- Short spigot that leads one cylinder's exhaust into a silencer box.
- Datum: the outer face of the box's wall, which is 1.5 mm aluminium with a 16 mm port.
- The engine's exhaust pipe, 20 mm outside and 16 mm inside, ends 17 mm from that wall, on the port's axis.
- A PTFE sleeve for 20 mm pipe joins the two. It lies from 2 to 33 mm off the wall, and a 10 mm spring band grips it from 4 to 14 mm.
- The pipes mustn't touch as the box warms to 250 °C and shakes on its soft mounts.
- The joint to the box must be gas-tight. 200 a year.

Since the box is aluminium, a spigot of 6061 can be welded straight to it. It's a plain length sawn from 20 × 2 mm tube: the outside suits the sleeve, and the 16 mm bore runs on from the exhaust pipe into the port without a step.

Length is the real choice. At 15 mm the spigot stops 2 mm short of the exhaust pipe, which leaves room for heat growth and shaking. The sleeve overlaps it by 13 mm, and the whole band, which ends at 14 mm, presses on solid pipe. The first 2 mm by the wall stay free of the sleeve for the weld.

The box is painted after welding, with the spigot masked under the sleeve, so that it grips bare metal.

CAD program (CadQuery, mm):

```python
"""Silencer inlet."""

import cadquery as cq

PIPE_D = 20
PIPE_BORE = 16
INLET_LONG = 15


result = (
    cq.Workplane("XY")
    .circle(PIPE_D / 2)
    .circle(PIPE_BORE / 2)
    .extrude(INLET_LONG)
)
```
